Each of four hobs needs a carrier that holds the induction winding and supports the glass from below: 1200 a year. Datum: hob axis, z = 0 at the glass's underside.

- Glass: 276 mm across, 4 thick, under a 6 mm seal. Deck underside: z = 10.
- Four M5 studs point down from the deck at radius 152, at 45° and every 90°; their heads are 12 mm across and 1.5 thick.
- Winding: flat litz rings, 7 high, between radii 24 and 104, with one radial crossover at 0°. Its two 5 mm leads go down through the floor at x = 116, y = ±6.
- Pan sensor: 8 mm across, at radius 64 and 60°, reaching down to z = -18. A second sensor, 8.2 mm, plugs into the centre.
- Six ferrite bars, 80 × 15 × 5, lie below the winding.
- An 80 mm fan hangs underneath, with holes at 71.5 pitch.

Allow 100 N from the pan. The winding runs at 110 °C and carries mains voltage.

Mains voltage, 110 °C and a moulding quantity lead to PBT with 30% glass in a flame-retardant grade. It insulates, stays stiff when warm and does not heat in the coil's field.

The carrier is a dish with a 2.5 mm floor. Its rim meets the glass at a radius of about 130 mm, well outside the 104 mm winding, so the hottest glass never touches plastic. Concentric ribs 7 mm high keep the turns in place. The channel between radii 58 and 70 stays free of turns for the pan sensor.

Four ears carry hollow posts that reach z = 8.5 and land on the stud heads. The posts fix the seal's 6 mm gap, and tightening the nuts cannot crush it. Thin ribs on the ears centre glass and seal.

Below, 3 mm fences locate the ferrites, and four posts hold the fan 10 mm off the floor. Slots and holes between the bars let its air reach the winding. Ribs, posts and rim taper for the mould.

The model, in CadQuery:

```python
"""Coil carrier. Its rim carries the hob glass at z = 0."""

import math
import cadquery as cq

M5 = 5
CLEAR = {M5: 5.5}
GLASS_D = 276
GLASS_T = 4
HOB_GAP = 6  # the seal's thickness
COIL_RIM = 132
COIL_FLOOR = -11
COIL_WALL = 2.5
COIL_RIBS, EAR_R, EAR_ANGLES = (24, 41, 58, 70, 87, 104), 152, (45, 135, 225, 315)
PROBE_R = 64
PROBE_D = 8
STUD_FLANGE = 1.5
FERRITE_R, FERRITE, FERRITE_COUNT = 68, (80, 15, 5), 6
COIL_FAN_PITCH = 71.5
COIL_FAN_GAP = 10
COIL_FAN_SCREWS = [(a * COIL_FAN_PITCH / 2, b * COIL_FAN_PITCH / 2) for a in (-1, 1) for b in (-1, 1)]


def polar(r, angle):
    return (r * math.cos(math.radians(angle)), r * math.sin(math.radians(angle)))


def slab(points, start, end):
    """Extrudes corners (y, z) from start to end along X."""
    return cq.Workplane("YZ", origin=(start, 0, 0)).polyline(points).close().extrude(end - start)


def turned(profile, at=(0, 0)):
    """Revolves corners (r, z) about z."""
    return cq.Workplane("XZ", origin=(at[0], at[1], 0)).polyline(profile).close().revolve(360, (0, 0, 0), (0, 1, 0))


COIL_UNDER, EAR_TOP = COIL_FLOOR - COIL_WALL, GLASS_T + HOB_GAP
COIL_FAN_TOP = COIL_UNDER - COIL_FAN_GAP

ribs = [p for r in COIL_RIBS[::-1] for p in ((r + 0.9, COIL_FLOOR), (r + 0.75, -4), (r - 0.75, -4), (r - 0.9, COIL_FLOOR))]
carrier = turned([(4, COIL_UNDER), (COIL_RIM, COIL_UNDER), (COIL_RIM - 0.25, 0), (COIL_RIM - 2.3, 0), (COIL_RIM - 2.5, COIL_FLOOR), *ribs, (4, COIL_FLOOR)])
carrier = carrier.cut(slab([(-4, COIL_FLOOR), (4, COIL_FLOOR), (4.3, 0), (-4.3, 0)], 20, 110))  # the winding's crossover

# one ear on +x: a plate stretched round two circles, its stud and two ribs
root, root_r, tip_r = COIL_RIM - 10, 22, 9
tangent = math.degrees(math.acos((root_r - tip_r) / (EAR_R - root)))
root_x, root_y = polar(root_r, tangent)
tip_x, tip_y = polar(tip_r, tangent)
ear = (
    cq.Workplane("XY", origin=(0, 0, COIL_UNDER))
    .moveTo(root + root_x, root_y)
    .threePointArc((root - root_r, 0), (root + root_x, -root_y))
    .lineTo(EAR_R + tip_x, -tip_y)
    .threePointArc((EAR_R + tip_r, 0), (EAR_R + tip_x, tip_y))
    .close()
    .extrude(COIL_WALL)
)
ear = ear.union(turned([(0, COIL_FLOOR), (5.9, COIL_FLOOR), (5.5, EAR_TOP - STUD_FLANGE), (0, EAR_TOP - STUD_FLANGE)], (EAR_R, 0)))
ear = ear.cut(turned([(0, COIL_UNDER), (CLEAR[M5] / 2, COIL_UNDER), (CLEAR[M5] / 2 + 0.3, EAR_TOP), (0, EAR_TOP)], (EAR_R, 0)))
post = GLASS_T + HOB_GAP / 2
for v in (-3.5, 3.5):
    ear = ear.union(slab([(v - 1.1, COIL_FLOOR), (v + 1.1, COIL_FLOOR), (v + 0.9, -1), (v - 0.9, -1)], COIL_RIM - 1.5, EAR_R - 3))
    ear = ear.union(slab([(v - 0.9, -1), (v + 0.9, -1), (v + 0.75, post), (v - 0.75, post)], GLASS_D / 2 + 0.6, EAR_R - 3))  # centres the glass and its seal
for angle in EAR_ANGLES:
    carrier = carrier.union(ear.rotate((0, 0, 0), (0, 0, 1), angle))

fence = (
    cq.Workplane("XY")
    .box(FERRITE[0] + 4, FERRITE[1] + 4, 3, centered=(True, True, False))
    .edges("|Z")
    .fillet(1)
    .cut(cq.Workplane("XY").box(FERRITE[0] + 0.6, FERRITE[1] + 0.6, 3, centered=(True, True, False)))
    .translate((FERRITE_R, 0, COIL_UNDER - 3))
)
for k in range(FERRITE_COUNT):
    carrier = carrier.union(fence.rotate((0, 0, 0), (0, 0, 1), 30 + 360 * k / FERRITE_COUNT))

for spot in COIL_FAN_SCREWS:
    carrier = carrier.union(turned([(1.55, COIL_FAN_TOP), (3.8, COIL_FAN_TOP), (4, COIL_UNDER), (1.45, COIL_UNDER)], spot))

# the fan blows at the winding's underside, and over its top from the middle to the rim
vents = cq.Workplane("XY", origin=(0, 0, COIL_UNDER))
for k in range(FERRITE_COUNT):
    for r, half, wide in ((PROBE_R, 8, PROBE_D + 0.5), (78.5, 15, 12), (95.5, 18, 12)):
        mid, inner, outer = 60 * k, r - wide / 2, r + wide / 2
        cap_r, cap = math.hypot(r, wide / 2), half + math.degrees(math.atan2(wide / 2, r))
        vents = (
            vents.moveTo(*polar(outer, mid - half))
            .threePointArc(polar(outer, mid), polar(outer, mid + half))
            .threePointArc(polar(cap_r, mid + cap), polar(inner, mid + half))
            .threePointArc(polar(inner, mid), polar(inner, mid - half))
            .threePointArc(polar(cap_r, mid - cap), polar(outer, mid - half))
            .close()
        )
for r, d, angles in ((17.5, 8, range(0, 360, 60)), (49.5, 12, range(0, 360, 60)), (118, 14, range(30, 360, 30))):
    vents = vents.pushPoints([polar(r, a) for a in angles]).circle(d / 2)
carrier = carrier.cut(vents.extrude(COIL_WALL))

leads = cq.Workplane("XY", origin=(0, 0, COIL_UNDER)).pushPoints([(116, -6), (116, 6)]).circle(8 / 2).extrude(COIL_WALL)
carrier = carrier.cut(leads)

result = carrier
```
